Carries a pump motor and keeps water out where its shaft leaves a dry housing. Datum: motor's front face, on the shaft; + points into the water.

- Motor: 35.8 mm body, with a 38 mm flux ring round it from z = −10 backward, boss 13 × 4.5 mm, M3 threads at ±12.5 mm, 4 mm shaft.
- Shaft seal: 12 mm outside, 6 mm long.
- Housing: bore 42.9 mm at its face (z = 0), 42.7 mm at 8 mm depth; at its mouth a gland 45.7 mm wide and 2.8 mm deep, for a 42 × 2 mm O-ring. Screw holes on radius 32.5 mm at 20°, 160° and 270°.
- A duct of 23.4 mm inner radius starts at z = 16, and the propeller's hub at z = 17. 91 l/min enters between housing and duct.
- No gap there over 6 mm, against children's fingers.
- 0.25 bar outside.
- 60,000 a year.

Everything here must stay concentric and tight, so I mould it in PBT-GF30, which is stiff and hardly swells in water.

A 4 mm flange bears on the housing, and an 8 mm skirt plugs its bore. The skirt is about 42.55 mm across at the O-ring. That leaves 1.57 mm for a 2 mm cord, a squeeze of 21%. A recess takes the motor's boss and centres it. The shaft seal sits in a 12 mm pocket in a short chimney that ends at z = 12.5, clear of the propeller.

The motor's screws would be leak paths, so each hole has a counterbore 5.4 mm wide and 0.8 mm deep for a small O-ring under the screw's flange.

Twenty-one bars, 1.5 mm thick, stand round the edge and end 0.4 mm short of the duct. On their inner radius of 22.4 mm they leave 2π × 22.4 / 21 − 1.5 = 5.2 mm, so water gets in and a finger does not.

CAD program (FreeCAD, mm):

```python
"""Motor cap."""

import math
import FreeCAD as App
import Part
from FreeCAD import Vector

COLLAR_R = 25
COLLAR_BORE = 21.25
PUMP_SCREW_R = 32.5
PUMP_HEADINGS = (20, 160, 270)
PUMP_SCREWS = [(PUMP_SCREW_R * math.cos(math.radians(a)), PUMP_SCREW_R * math.sin(math.radians(a))) for a in PUMP_HEADINGS]
MOTOR_RING = 38
MOTOR_BOSS = 13
MOTOR_BOSS_H = 4.5
MOTOR_SCREW_X = 12.5
SHAFT_D = 4
CAP_T, CAP_SKIRT, SEAL_D, SEAL_W, SEAL_Z = 4, 8, 12, 6, 6.1
SCREW_GLAND, SCREW_GLAND_H = 5.4, 0.8  # for an O-ring under each motor screw's flange
DUCT_Z = 16
BARS, BAR_R, BAR_T = 21, (22.4, 24.4), 1.5
DUCT_PLAY = 0.4
TAPPING = {2.9: (5.5, 2.4, 2.3, 3.2, 6.5), 3.5: (6.6, 2.9, 2.8, 3.9, 7.5), 3.9: (7.4, 3.2, 3.1, 4.3, 8.5)}

Z_AXIS = Vector(0, 0, 1)


def slope(degrees):
    return math.tan(math.radians(degrees))


def post(x, y, z0, z1, d, draft=0.6):
    """A round boss or core pin that is d across at z0 and widens toward z1 by its draft."""
    base, way, height = Vector(x, y, z0), Vector(0, 0, z1 - z0), abs(z1 - z0)
    if not draft:
        return Part.makeCylinder(d / 2, height, base, way)
    return Part.makeCone(d / 2, d / 2 + height * slope(draft), height, base, way)


def rib(x0, x1, z0, z1, t, draft=0.6):
    """A straight rib along x that is t thick at z0 and thickens down toward z1."""
    grow = (z0 - z1) * slope(draft)
    wedge = Part.makeWedge(x0, -z0, -t / 2, -t / 2 - grow, x0 - grow,
                           x1, -z1, t / 2, t / 2 + grow, x1 + grow)
    return wedge.rotated(Vector(0, 0, 0), Vector(1, 0, 0), -90)


def turned(shape, heading):
    return shape.rotated(Vector(0, 0, 0), Z_AXIS, heading)


def swept(a, b, centre, angle):
    """The conical face that the line from a to b sweeps about a vertical axis."""
    return Part.LineSegment(a, b).toShape().revolve(centre, Z_AXIS, angle)


def flange(r, width, height, draft):
    """A disc with a round-ended lug at each pump screw, its walls leaning in toward the top."""
    w, inset = width / 2, height * slope(draft)
    half = math.asin(w / r)
    half_deg = math.degrees(half)
    corner_x = r * math.cos(half)
    walls = []
    for i, heading in enumerate(PUMP_HEADINGS):
        gap = (PUMP_HEADINGS[(i + 1) % len(PUMP_HEADINGS)] - heading) % 360
        # lug end
        faces = [swept(Vector(PUMP_SCREW_R, -w, 0), Vector(PUMP_SCREW_R, inset - w, height),
                       Vector(PUMP_SCREW_R, 0, 0), 180)]
        for s in (-1, 1):
            # lug side, and the small cone where it meets the rim
            corner = Vector(corner_x, s * w, 0)
            corner_top = Vector(corner_x, s * (w - inset), height)
            faces.append(Part.Face(Part.makePolygon([
                corner, Vector(PUMP_SCREW_R, s * w, 0),
                Vector(PUMP_SCREW_R, s * (w - inset), height), corner_top, corner])))
            faces.append(swept(corner, corner_top, corner, -s * (90 - half_deg)))
        # rim as far as the next lug
        faces.append(swept(Vector(corner_x, w, 0),
                           Vector((r - inset) * math.cos(half), (r - inset) * math.sin(half), height),
                           Vector(0, 0, 0), gap - 2 * half_deg))
        walls += [turned(f, heading) for f in faces]
    ends = []
    for z in (0, height):
        edges = [e for f in walls for e in f.Edges
                 if not e.Degenerated and all(abs(v.Z - z) < 1e-6 for v in e.Vertexes)]
        ends.append(Part.Face(Part.Wire(Part.sortEdges(edges)[0])))
    skin = Part.makeCompound(walls + ends)
    skin.sewShape()
    return Part.makeSolid(skin.Shells[0])


skirt = COLLAR_BORE - 0.05
plate = flange(COLLAR_R + 0.3, 8.5, CAP_T, 1)

spigot = post(0, 0, 0, -CAP_SKIRT, 2 * skirt + 0.2, -1)
spigot = spigot.makeChamfer(0.6, [e for e in spigot.Edges
                                  if isinstance(e.Curve, Part.Circle) and abs(e.CenterOfMass.z + CAP_SKIRT) < 1e-4])
seal_wall = post(0, 0, SEAL_Z + SEAL_W + 0.4, CAP_T - 1, SEAL_D + 5, 1)
bar = rib(BAR_R[0], BAR_R[1], DUCT_Z - DUCT_PLAY, CAP_T - 1, BAR_T)
bars = [turned(bar, 360 * k / BARS) for k in range(BARS)]
cap = plate.multiFuse([spigot, seal_wall] + bars).removeSplitter()

cuts = [post(s * MOTOR_SCREW_X, 0, CAP_T - SCREW_GLAND_H, CAP_T, SCREW_GLAND, 0) for s in (-1, 1)]
cuts += [
    post(0, 0, 0, -CAP_SKIRT - 1, MOTOR_RING - 0.4, 1),
    post(0, 0, 0, MOTOR_BOSS_H + 0.1, MOTOR_BOSS + 0.1, 0),
    post(0, 0, 0, SEAL_Z, SHAFT_D + 1.5, 0),
    post(0, 0, SEAL_Z, SEAL_Z + SEAL_W + 1, SEAL_D, 0),
    post(0, 0, SEAL_Z + SEAL_W - 0.1, SEAL_Z + SEAL_W + 1, SEAL_D, 20),
]
cuts += [post(s * MOTOR_SCREW_X, 0, 0, CAP_T, 3.2, 0) for s in (-1, 1)]
cuts += [post(x, y, 0, CAP_T, TAPPING[2.9][3], 0) for x, y in PUMP_SCREWS]
for tool in cuts:
    cap = cap.cut(tool)

result = cap.removeSplitter()
Part.show(result)
```
